- Soft foot on one end of a drone's landing skid. It spares roofs and paving and keeps the drone from sliding.
- The skid is a horizontal tube, 16 mm outside. From its end, 140 mm is free before a metal leg fitting begins.
- That fitting reaches 15.4 mm below the skid's axis and should stay off the ground when the drone is parked.
- Room: up to 25 mm radius about the skid.
- Load: a quarter of 24 kg at rest; 356 N in a hard landing on one skid.
- Wet ground, detergent. 600 a year.

The foot needs grip, some give, and enough radius to lift the metal fitting clear. Bought foam tube does all three and only has to be sawn to length, with no mould.

The outside is 36 mm, so with no weight on the foam the skid's axis stands 18 mm up and the fitting clears the ground by 2.6 mm. Parked, each sleeve carries 24 x 9.81 / 4 = 59 N, or 59 / (138 x 16) = 0.027 MPa under the tube, and sinks a little. Soft pipe insulation could give the whole 2.6 mm, so the tube must be of firm closed-cell foam that takes at least 0.1 MPa at 25% squeeze. That gives 0.027 / 0.1 x 25% = 7% of the wall, or 0.7 mm, and perhaps twice as much because the round foot meets the ground on a narrow strip; the fitting still stays clear. In a hard landing the foam will give more than 2.6 mm and the fitting will touch; a fatter sleeve would delay this, at the price of bulk.

The bore is 16.1 mm, which slides over the skid and leaves a thin film for glue. The wall is then just under 10 mm. At 138 mm long it uses nearly all of the free skid and spreads the 356 N: 356 / (138 x 16) = 0.16 MPa on the foam under the tube.

The part in CadQuery (millimetres):

```python
"""Foam sleeve, drawn upright: z runs along the skid, from one end of the sleeve."""

import cadquery as cq

SLIP = 0.1
SKID_D = 16
FOAM_D = 36
FOAM_L = 138

d = FOAM_D
wall = (FOAM_D - SKID_D - SLIP) / 2
length = FOAM_L

result = cq.Workplane("XY").circle(d / 2).circle(d / 2 - wall).extrude(length)
```
